Please design the rear shell of a 32 A cable connector for building sites. The user holds it, and it covers the terminals and cable clamp.

Distances run rearward from the housing's shoulder, where the shell stops; radii are from the connector's axis.

- **1.5 to 4.2 mm:** a 2 mm rubber ring on a 51 mm diameter.
- **4.2 to 11 mm:** male thread, 54 × 2 mm.
- **At the shoulder:** a 6 mm boss for a 2.9 mm lock screw, at radius 33 mm, a quarter turn from the keyway.
- **25 to 34 mm:** two clamp legs, corners at radius 25.3 mm. They unhook if they spring out 0.8 mm; the shell must prevent that.
- **52 mm:** the clamp reaches radius 22.4 mm.
- **Tail:** a soft grommet, its groove 31 mm in diameter and 2.1 mm wide.

Hands pull with up to 150 N. Allow 55 mm across at the cable end, IP44 and 1 m drops onto concrete. Volume: 100,000 a year.

The front must pass over a 54 mm thread, yet the cable end may be only 55 mm across. The shell therefore tapers from 59 mm to 44 mm, then flares to 48 mm so that a pulling hand has a stop.

It is injection moulded in flame-retardant ABS, which is tough in a drop and shrinks little, so the thread and seal bore stay round. Two side dies form the flare and five low rings. The inside only narrows toward the tail, so one core unscrews from the front.

The 54.5 mm seal bore leaves 1.75 mm for the ring, a 12.5% squeeze, and a 20 degree lead-in eases it in. Further back, the wall passes about 0.4 mm from the clamp legs, too close for them to unhook. It clears the clamp by about 0.6 mm and is about 2.4 mm thick there.

A 3 mm lug takes the lock screw outside the seal; the thread is timed to bring it over the boss. The tail's 30 mm hole and 2.5 mm lip squeeze the grommet's groove.

The part in build123d (millimetres):

```python
"""Grip. The connector's axis is z and rearward is -z; the housing's shoulder, the brief's datum, is at z = -51."""

from math import acos, atan2, cos, degrees, radians, sin
from build123d import *

PLAY = 0.3  # between mouldings
SHOULDER_Z = -51
THREAD_D = 54
THREAD_Z = -55.2
SPIGOT_Z = -62
SEAL_BORE = 54.5
SEAL_Z = -52.5
SEAL_LEAD = 0.55
GRIP_R, WAIST_Z, NECK_R, NECK_Z, TAIL_R, TAIL_Z = 29.4, -80, 22, -125, 23.8, -137
RIBS, RIB_Z, RIB_PITCH, RIB_HEIGHT, SEAM_HEIGHT, SEAM_ARC = 5, -89, 8.6, 0.3, 0.15, 1
LOCK_X = 33
LUG_R = 3.6
LUG_T = 3
LUG_ARC = 20
LOCK_D = 2.9
LIP_R = 15
LIP_T = 2.5


def turned(*points, arc=360):
    """A solid of revolution about z through (r, z) or (r, z, corner radius)."""
    with BuildPart() as body:
        with BuildSketch(Plane.XZ) as section:
            Polygon(*[p[:2] for p in points], align=None)
            for r, z, radius in [p for p in points if len(p) == 3]:
                fillet(section.vertices().sort_by_distance((r, z))[0], radius)
        revolve(revolution_arc=arc)
    return body.part


def polar(r, angle):
    return Vector(r * cos(radians(angle)), r * sin(radians(angle)))


def tangent(centre, r, point, side):
    """Where a line from the point touches the circle."""
    way = Vector(point) - centre
    return centre + polar(r, degrees(atan2(way.Y, way.X) + side * acos(r / way.length)))


waist, root, inside = GRIP_R - 0.2, THREAD_D / 2 - 1.1, TAIL_Z + LIP_T
outside = [(GRIP_R, SHOULDER_Z), (waist, WAIST_Z, 40), (NECK_R, NECK_Z, 4), (TAIL_R, NECK_Z - 5, 5), (TAIL_R, TAIL_Z, 3)]
seam = turned(*[(r + SEAM_HEIGHT, *rest) for r, *rest in outside], (NECK_R - 1.5, TAIL_Z), (NECK_R - 1, NECK_Z), (waist - 1, WAIST_Z),
              (GRIP_R - 1, SHOULDER_Z), arc=SEAM_ARC)
with BuildPart() as grip:
    add(turned(*outside, (LIP_R, TAIL_Z), (LIP_R, inside), (NECK_R - 2.2, inside, 1), (NECK_R - 2, NECK_Z + 3),
               (root - 0.25, WAIST_Z - 7), (root, SPIGOT_Z - 1), (THREAD_D / 2, SPIGOT_Z - 1),
               (THREAD_D / 2, THREAD_Z), (SEAL_BORE / 2, THREAD_Z), (SEAL_BORE / 2, SEAL_Z), (SEAL_BORE / 2 + SEAL_LEAD, SHOULDER_Z)))
    for k in range(RIBS):
        z = RIB_Z - k * RIB_PITCH
        r = waist + (NECK_R - waist) * (z - WAIST_Z) / (NECK_Z - WAIST_Z)
        with BuildSketch(Plane.XZ):
            with Locations(Pos(r, z) * Rot(Z=-degrees(atan2(waist - NECK_R, WAIST_Z - NECK_Z))) * Pos(X=RIB_HEIGHT - 1)):
                Ellipse(1, 2.6)
        revolve()
    with PolarLocations(0, 2, -SEAM_ARC / 2):
        add(seam)
    # Lug for the lock screw; the thread is timed to bring it over the housing's boss
    with BuildSketch(Plane.XY.offset(SHOULDER_Z)):
        foot = polar(GRIP_R - 0.2, LUG_ARC)
        flank = tangent(Vector(LOCK_X, 0), LUG_R, foot, -1)
        Polygon((GRIP_R - 1, 0), (flank.X, 0), flank, foot, align=None)
        mirror(about=Plane.XZ)
        with Locations((LOCK_X, 0)):
            Circle(LUG_R)
            Circle((LOCK_D + PLAY) / 2, mode=Mode.SUBTRACT)
    extrude(amount=LUG_T, dir=(0, 0, -1))

result = grip.part
```
